This link carries a robot's elbow from its shoulder. Datum: shoulder axis; x forward, z up, y outward from the arm's middle plane.

Two grease-filled gear units end at y = 88. At z = 0: body 86 mm to y = 85, pilot 62, eight M8 on a 42 circle, 220 N m peak. At z = 290: body 72 to y = 85, pilot 50, eight M6 on 32, 110 N m. Neighbouring housings reach y = 72.

A 22 mm tie bar with a 14 mm pilot, 4 mm long, and M8 thread has its shoulder at x = −30, z = 66, y = 74.5. A steel stop block, 22 × 14 × 16, stands at x = 39.7, z = 237.3, long side at −53°, its tip at y = 63.5, held by one M5 screw; it pushes sideways with 5 kN. Two 25 mm buffers at y = 87 must land squarely: at (44.8, 62), from 8° above forward, and at (−68.7, 13.4), from below, 11° rearward. 1,000 yearly.

Stiffness at low weight calls for a closed box, so I cast it in A356 on a sand core, with 6 mm walls. It runs from y = 73, 1 mm clear of the housings, to 116. Two 30 mm holes in the inner face let the core out and are plugged.

At the waist it is 76 mm wide. As a plain box that gives about 0.9 × 10⁶ mm⁴, so 220 N m bends it with 9 MPa. The stop block asks more: its 5 kN act 66 mm from the elbow's axis, which makes 330 N m and 14 MPa. Even if the rounded edges took half, it would stay under 30.

Each gear unit sinks into a recess and centres in a 2 mm deep seat. The screws pass a 10 mm web from outside, with O-ring grooves inside their circles to keep the grease in. Both seats are cut in one set-up, which keeps the axes parallel.

The stop block sits 6.5 mm deep in a pocket, so the wall takes the sideways push, not its screw: 5,000 / (17 × 6.5) = 45 MPa mean. The screw still has to keep the block from tilting. One buffer lands on the front edge. The other needs a heel, cast on behind the hub.

The part in build123d (millimetres):

```python
"""Lower arm."""

import math
from dataclasses import dataclass
from functools import cache
from build123d import *

WAYS = {"+X": (1, 0, 0), "-X": (-1, 0, 0), "+Y": (0, 1, 0), "-Y": (0, -1, 0), "+Z": (0, 0, 1), "-Z": (0, 0, -1)}
PITCH = {3: 0.5, 4: 0.7, 5: 0.8, 6: 1, 8: 1.25, 10: 1.5}
CLEAR = {3: 3.4, 4: 4.5, 5: 5.5, 6: 6.6, 8: 9}
COUNTERBORE = {3: 6, 4: 8, 5: 10, 8: 14}
LEAD_IN = 0.5  # chamfer of seats and spigots
BREAK = 0.3  # chamfer of turned edges
HAND_BREAK = 0.4  # chamfer of the milled and laser-cut edges that a hand meets
PLAY = 0.04  # comes off a pilot
STOCK = 2.5  # on the machined faces of castings
SPOT = 1.5  # depth of a spot face in a cast skin
DRAFT = 1.5


def spot(face, level, point=(0, 0), turn=0):
    """A place on a face, z pointing out of it. The point is (y, z), (x, z) or (x, y)."""
    xyz = list(point)
    xyz.insert("XYZ".index(face[1]), level)
    return Location(Plane(xyz, x_dir=(0, 1, 0) if face[1] == "X" else (1, 0, 0), z_dir=WAYS[face])) * Rot(0, 0, turn)


def polar(radius, angle, centre=(0, 0)):
    return centre[0] + radius * math.cos(math.radians(angle)), centre[1] + radius * math.sin(math.radians(angle))


def ring(circle, count, start=0, centre=(0, 0)):
    return [polar(circle / 2, start + 360 * k / count, centre) for k in range(count)]


@dataclass(frozen=True, eq=False)
class Holes:
    """Round features that are cut into one face.

    kind: drill (through), tap (blind), nut (tapped through), ream (blind), seat (bored to H7),
    recess (milled) or spigot (milled from outside). sunk: depth of a counterbore for the screw's head.
    """

    kind: str
    face: str
    level: float
    points: list
    d: float
    depth: float
    sunk: float = 0
    over: float = STOCK + 1  # metal that may stand above the level
    around: float = 12  # width that is cleared round a spigot

    def places(self, lift=0):
        return [spot(self.face, self.level, p) * Pos(0, 0, lift - self.sunk) for p in self.points]

    @property
    def screw(self):
        return next(size for size, hole in CLEAR.items() if hole == self.d)


def zero_hole(face, level, point):
    """One of the two holes on either side of a joint that take a two-pin gauge when the axis stands at zero"""
    return Holes("ream", face, level, [point], 3, 4)


@dataclass(frozen=True, eq=False)
class Turned:
    """A turned body: from z = start, steps of (diameter, z at its end), outside and inside."""

    start: float
    outside: list
    inside: list = ()

    @property
    def end(self):
        return self.outside[-1][1]

    def contour(self, inner=False, edge=BREAK):
        """(radius, z) along the outside or the bore, with every standing edge chamfered."""
        steps, out, z0, points = self.inside if inner else self.outside, -1 if inner else 1, self.start, []
        for k, (d, z1) in enumerate(steps):
            r = d / 2
            stands = [edge and d and not (0 <= n < len(steps) and out * steps[n][0] > out * d) for n in (k - 1, k + 1)]
            points += [(r - out * edge, z0), (r, z0 + edge)] if stands[0] else [(r, z0)]
            points += [(r, z1 - edge), (r - out * edge, z1)] if stands[1] else [(r, z1)]
            z0 = z1
        return points or [(0, self.start), (0, self.end)]


@dataclass(frozen=True, eq=False)
class Reducer:
    """A strain wave reducer: input face on z = 0, output toward +z."""

    flange: float
    thick: float
    bolts: list
    screw: int
    body: float
    length: float
    pilot: float
    taps: list
    tap: int
    pitch: float  # diameter at the teeth
    bore: float
    shaft: float = 0  # the hollow input shaft of a hat type

    @property
    def circle(self):
        return round(2 * math.hypot(*self.bolts[0]))

    @property
    def keepers(self):
        """Two holes between the bolts, for the screws that keep it on its motor flange."""
        return ring(self.circle, 2, 720 / len(self.bolts))


def grown(circles, by):
    return [(u, v, r + by) for u, v, r in circles]


def rounded(u0, u1, v0, v1, r):
    """The chain of circles of a rectangle with round corners."""
    return [(u1 - r, v0 + r, r), (u1 - r, v1 - r, r), (u0 + r, v1 - r, r), (u0 + r, v0 + r, r)]


def heading_for(angle, circles, centre=(0, 0)):
    """A chain of circles that was drawn along +u, turned to that angle and set on a centre."""
    return [(*polar(v, angle + 90, polar(u, angle, centre)), r) for u, v, r in circles]


LOWER_ARM = 290
J3_AT = (0, LOWER_ARM)
CUP_25 = Reducer(107, 10, ring(96, 10, 18), 5, 86, 43, 62, ring(42, 8, 22.5), 8, 63, 20)
CUP_20 = Reducer(93, 10, ring(82, 8, 22.5), 5, 72, 35, 50, ring(32, 8, 22.5), 6, 51, 19)
O_RING, O_RING_GROOVE = 1.5, 1.15
CHEEK_GAP, CHEEK_SPLIT, CHEEK_OUTSIDE = 73, 87, 116  # from the arm's middle plane
ARM_HUB_FACE = 88  # where both reducers' outputs meet the lower arm
CHEEK_WAIST, CHEEK_SWEEP, CHEEK_EDGE, CHEEK_WALL = 38, 640, 22, 6
CHEEK = [(0, 0, 54), (CHEEK_WAIST + CHEEK_SWEEP, 155, -CHEEK_SWEEP), (*J3_AT, 51), (-CHEEK_WAIST - CHEEK_SWEEP, 155, -CHEEK_SWEEP)]
ARM_WEB = 10
TIE_AT, TIE, TIE_PILOT = [(-30, 66)], 22, 14  # the tie bar to the far side of the arm; only its end in this part has a pilot
TIE_HALF = CHEEK_GAP + SPOT
ARM_TIE = Turned(-TIE_HALF, [(TIE, TIE_HALF), (TIE_PILOT - PLAY, TIE_HALF + 4)])
HEEL_ANGLE = 169
HEEL_RADIUS = 78
HEEL_OUTSIDE = 99
HEEL = [(*polar(-4, HEEL_ANGLE + 90, polar(reach, HEEL_ANGLE)), 4) for reach in (HEEL_RADIUS - 4, 50)] + [(-38, 64, 4)]
J3_STOP_RADIUS = 66
J3_STOP_ANGLE = -53
DOG_LENGTH = 22
DOG_WIDTH = 14
DOG_SEAT = 6.5
DOG = rounded(-DOG_LENGTH / 2, DOG_LENGTH / 2, -DOG_WIDTH / 2, DOG_WIDTH / 2, 2.5)
DOG_AT = polar(J3_STOP_RADIUS, J3_STOP_ANGLE, J3_AT)
DOG_POCKET = heading_for(J3_STOP_ANGLE, DOG, DOG_AT)
DOG_TAP = Holes("tap", "-Y", CHEEK_GAP + DOG_SEAT, [DOG_AT], 5, 11)
DOG_BOSS, DOG_BOSS_TOP = [(33, 210, 4), *grown(DOG_POCKET[1:2], 4.5), (40, 260, 4)], 95
ARM_ZEROS = [zero_hole("+X", r, (CHEEK_SPLIT, z)) for _, z, r in CHEEK[::2]]
ARM_HUBS = [((0, 0), CUP_25), (J3_AT, CUP_20)]
ARM_RECESSES = [Holes("recess", "-Y", CHEEK_GAP, [at], unit.body + 2, ARM_HUB_FACE - 2 - CHEEK_GAP) for at, unit in ARM_HUBS]
ARM_SEATS = [Holes("seat", "-Y", ARM_HUB_FACE - 2, [at], unit.pilot, 2) for at, unit in ARM_HUBS]
HUB_RINGS = (22, 20)  # bores of the O-rings that keep the grease from the output screws
ARM_RING_SEATS = [Holes("recess", "-Y", ARM_HUB_FACE, [at], bore + 2 * O_RING, O_RING_GROOVE) for (at, _), bore in zip(ARM_HUBS, HUB_RINGS)]
ARM_HEAD_ROOMS = [Holes(kind, "+Y", CHEEK_OUTSIDE, [at], unit.pilot - 2, CHEEK_OUTSIDE - ARM_HUB_FACE - ARM_WEB)
                  for kind, (at, unit) in zip(("recess", "seat"), ARM_HUBS)]
ARM_HOLES = [Holes("drill", "+Y", ARM_HUB_FACE + ARM_WEB, [(at[0] + x, at[1] + z) for x, z in unit.taps], CLEAR[unit.tap], ARM_WEB)
             for at, unit in ARM_HUBS]
GREASE_TAPS = Holes("nut", "+Y", ARM_HUB_FACE + ARM_WEB, [at for at, _ in ARM_HUBS], 6, ARM_WEB)
ARM_TIE_FACE = Holes("recess", "-Y", CHEEK_GAP, TIE_AT, TIE + 1, SPOT)
ARM_TIE_SEAT = Holes("seat", "-Y", TIE_HALF, TIE_AT, TIE_PILOT, 4.5)
ARM_TIE_HOLE = Holes("drill", "+Y", CHEEK_OUTSIDE, TIE_AT, CLEAR[8], CHEEK_OUTSIDE - ARM_TIE.end, sunk=23)
PRY_NOTCH = Holes("recess", "+Y", CHEEK_OUTSIDE, [(0, LOWER_ARM - ARM_HEAD_ROOMS[1].d / 2)], 8, 7)  # to lever out the rubber cap that closes the room of the upper screw heads
CORE_HOLES = Holes("seat", "-Y", CHEEK_GAP, [(0, 115), (0, 195)], 30, CHEEK_WALL + 1)


def tangents(circles):
    """The straight runs of a belt laid anticlockwise round (u, v, radius); a negative radius is hollow."""
    runs = []
    for (u0, v0, r0), (u1, v1, r1) in zip(circles, circles[1:] + circles[:1]):
        normal = math.degrees(math.atan2(v1 - v0, u1 - u0) - math.acos((r0 - r1) / math.hypot(u1 - u0, v1 - v0)))
        runs.append((polar(r0, normal, (u0, v0)), polar(r1, normal, (u1, v1))))
    return runs


def outline(circles):
    """The face inside a chain of circles and their tangents."""
    runs, edges = tangents(circles), []
    for (a, b), (c, _) in zip(runs, runs[1:] + runs[:1]):
        edges += [Edge.make_line(a, b), Edge.make_tangent_arc(b, Vector(b) - Vector(a), c)]
    return Face(Wire(edges))


def upright(circles, axis, start, end, draft=0, edge=0):
    """An outline drawn out along an axis from start to end, narrowing by its draft, its far edge rounded."""
    plane = Plane(spot({"X": "+X", "Y": "-Y", "Z": "+Z"}[axis], start))
    way = Vector(WAYS[("+" if end > start else "-") + axis])
    with BuildPart() as body:
        extrude(outline(circles), amount=abs(end - start), taper=draft)
        if edge:
            fillet(body.faces().sort_by(Axis.Z)[-1].edges(), edge)
    solid = body.part if way.dot(plane.z_dir) > 0 else body.part.mirror(Plane.XY)
    return solid.moved(Location(plane))


def rod(axis, d, start, end, at=(0, 0), draft=0):
    """A cylinder along an axis, or a cone that narrows from start to end."""
    plane, length = Plane(spot(("+" if end > start else "-") + axis, start, at)), abs(end - start)
    if draft:
        return Solid.make_cone(d / 2, d / 2 - length * math.tan(math.radians(draft)), length, plane)
    return Solid.make_cylinder(d / 2, length, plane)


def spun(points, radii=None):
    """A profile of (radius, z), revolved about z; radii rounds the corners that it lists by index."""
    with BuildPart() as body:
        with BuildSketch(Plane.XZ) as profile:
            with BuildLine():
                Polyline(*points, close=True)
            make_face()
            for k, radius in (radii or {}).items():
                fillet(profile.vertices().sort_by_distance(points[k])[0], radius)
        revolve(axis=Axis.Z)
    return body.part


def cutter(holes):
    """What one of the holes takes away, its mouth on z = 0. Threads are plain, at the major diameter."""
    r, depth, top, kind = holes.d / 2, holes.depth, holes.over, holes.kind
    if kind == "spigot":
        return spun([(0, top), (0, 0), (r - LEAD_IN, 0), (r, -LEAD_IN), (r, -depth), (r + holes.around, -depth), (r + holes.around, top)])
    if kind == "tap":
        core, bottom = r - PITCH[holes.d] / 2, -depth - 2 * PITCH[holes.d]
        wall = [(r, 0), (r, -depth), (core, -depth), (core, bottom), (0, bottom - 0.36 * core)]
    elif kind == "ream":
        wall = [(r, 0), (r, -depth - 1), (0, -depth - 1 - 0.36 * r)]
    elif kind == "seat":
        wall = [(r + LEAD_IN, 0), (r, -LEAD_IN), (r, -depth), (0, -depth)]
    elif kind == "recess":
        wall = [(r, top), (r, -depth), (0, -depth)]
    else:
        head = COUNTERBORE[holes.screw] / 2 if holes.sunk else 0
        mouth = [(head, top), (head, -holes.sunk), (r, -holes.sunk)] if head else [(r, 0)]
        wall = [*mouth, (r, -depth - 1), (0, -depth - 1)]
    return spun([(0, wall[0][1]), *wall])


def cut(*features):
    """Cuts Holes into the part that is being built."""
    for holes in features:
        tool = cutter(holes)
        add([tool.moved(spot(holes.face, holes.level, p)) for p in holes.points], mode=Mode.SUBTRACT)


def face_off(face, level):
    """Takes the casting's stock off one whole face of the part that is being built."""
    split(bisect_by=Plane(spot(face, level)), keep=Keep.BOTTOM)


def break_edges(builder, face, level, bores=()):
    """Chamfers the square edges round a cut face, and the mouths of the bores of these diameters in it."""
    plane = Plane(spot(face, level))
    flats = [flat for flat in builder.faces().filter_by(plane) if abs(plane.to_local_coords(flat.center()).Z) < 0.01]
    rim = max(flats, key=lambda flat: flat.outer_wire().length).outer_wire()

    def square(edge):
        wall = next(side for side in builder.faces() if side not in flats and edge in side.edges())
        return wall.normal_at(edge @ 0.5).dot(plane.z_dir) < 0.4 and not builder.part.is_inside(edge @ 0.5 + plane.z_dir * 0.1 - wall.normal_at(edge @ 0.5) * 0.1)

    mouths = [edge for flat in flats for hole in flat.inner_wires() for edge in hole.edges().filter_by(GeomType.CIRCLE) if round(2 * edge.radius, 1) in bores]
    chamfer([*rim.edges().filter_by(square), *mouths], HAND_BREAK)


def take(*solids):
    add(list(solids), mode=Mode.SUBTRACT)


@cache
def lower_arm_skin():
    with BuildPart() as skin:
        add(upright(CHEEK, "Y", CHEEK_SPLIT, CHEEK_OUTSIDE, DRAFT, CHEEK_EDGE))
        add(upright(CHEEK, "Y", CHEEK_SPLIT, CHEEK_GAP - STOCK, DRAFT, 6))
        for lug, top in ((HEEL, HEEL_OUTSIDE), (DOG_BOSS, DOG_BOSS_TOP)):
            add([upright(lug, "Y", CHEEK_SPLIT, end, DRAFT, 3) for end in (top, CHEEK_GAP - STOCK)])
        take(*[rod("Y", r.d - 2 * STOCK, r.level - STOCK - 1, r.level + r.depth - STOCK, r.points[0], 5) for r in ARM_RECESSES])
        take(*[rod("Y", r.d - 2 * STOCK, r.level + 1, r.level - r.depth + STOCK, r.points[0], 5) for r in ARM_HEAD_ROOMS])
    return skin.part


@cache
def lower_arm_core():
    inside = grown(CHEEK, -CHEEK_WALL)
    with BuildPart() as core:
        add(upright(inside, "Y", CHEEK_SPLIT, CHEEK_OUTSIDE - CHEEK_WALL, DRAFT, CHEEK_EDGE - CHEEK_WALL))
        add(upright(inside, "Y", CHEEK_SPLIT, CHEEK_GAP + CHEEK_WALL, DRAFT, 3))
        take(*[rod("Y", d, CHEEK_GAP, CHEEK_OUTSIDE, at) for d, at in ((102, (0, 0)), (94, J3_AT))])
        take(upright([(*TIE_AT[0], 13), (-50, 50, 20), (-26, 40, 13)], "Y", CHEEK_GAP, CHEEK_OUTSIDE))
        take(upright([(*DOG_AT, 17), (50, LOWER_ARM - 30, 20), (22, LOWER_ARM - 30, 14)], "Y", CHEEK_GAP, CHEEK_OUTSIDE))
        add([rod("Y", CORE_HOLES.d - 2 * STOCK, CHEEK_SPLIT, CHEEK_GAP - 20, at) for at in CORE_HOLES.points])
    return core.part.solids().sort_by(SortBy.VOLUME)[-1]


with BuildPart() as arm:
    add(lower_arm_skin())
    take(lower_arm_core())
    face_off("-Y", CHEEK_GAP)
    cut(*ARM_RECESSES, *ARM_SEATS, *ARM_RING_SEATS, *ARM_HEAD_ROOMS, CORE_HOLES, ARM_TIE_FACE, ARM_TIE_SEAT, PRY_NOTCH)
    break_edges(arm, "-Y", CHEEK_GAP, [recess.d for recess in ARM_RECESSES])
    break_edges(arm, "+Y", CHEEK_OUTSIDE, [ARM_HEAD_ROOMS[0].d])
    take(upright(DOG_POCKET, "Y", DOG_TAP.level, CHEEK_GAP))
    cut(*ARM_HOLES, GREASE_TAPS, ARM_TIE_HOLE, DOG_TAP, *ARM_ZEROS)

result = arm.part
```
